In a talking toy, sound reaches the microphone through a moulded plastic tube, 4 mm outside and about 2 mm inside. The tube ends 3.5 mm short of a circuit board, square to it and in line with a 0.5 mm sound hole, whose centre lies 2.5 mm from the board's nearest edge. Design the piece that bridges this gap without leaks, so that the microphone doesn't hear the toy's own speaker from inside the housing. It is put on the tube by hand, and the board is then screwed down over it; gap and alignment vary by a few tenths of a millimetre. 50,000 a year, for dry rooms.

A gap that varies by tenths calls for something soft that is always under pressure. The boot is a silicone sleeve, 6.4 mm across, compression moulded and parted at the face that seals on the board.

One end has a bore of 3.7 mm, 2 mm deep. It stretches over the 4 mm tube, so it seals there and stays on while the board is fitted. The rest has a 2 mm bore that carries on the tube's own.

Beyond the tube the sleeve is 4.3 mm long in a gap of 3.5 mm. The board squeezes it by 0.8 mm, or 19 %, which leaves pressure on the seal even when the gap is a few tenths too wide. The 2 mm bore also forgives a sound hole that lies slightly off centre. At the board's nearest edge the sleeve overhangs by 0.7 mm; 1.5 mm of its 2.2 mm wall still bears on the board there, which is enough to seal even when the two are a few tenths out of line.

CAD program (FreeCAD, mm):

```python
"""Microphone boot."""

import FreeCAD as App
import Part
from FreeCAD import Vector

MAIN_BOARD_Y = -7.5
DUCT_BORE = 2
DUCT_END_Y = -11
BOOT_D, BOOT_BORE, BOOT_GRIP, BOOT_SQUEEZE = 6.4, 3.7, 2, 0.8  # stretched over the duct, and squeezed by the main board

height = BOOT_GRIP + MAIN_BOARD_Y - DUCT_END_Y + BOOT_SQUEEZE

boot = Part.makeCylinder(BOOT_D / 2, height)
boot = boot.cut(Part.makeCylinder(BOOT_BORE / 2, BOOT_GRIP))
boot = boot.cut(Part.makeCylinder(DUCT_BORE / 2, height + 2, Vector(0, 0, -1)))

result = boot
Part.show(result)
```
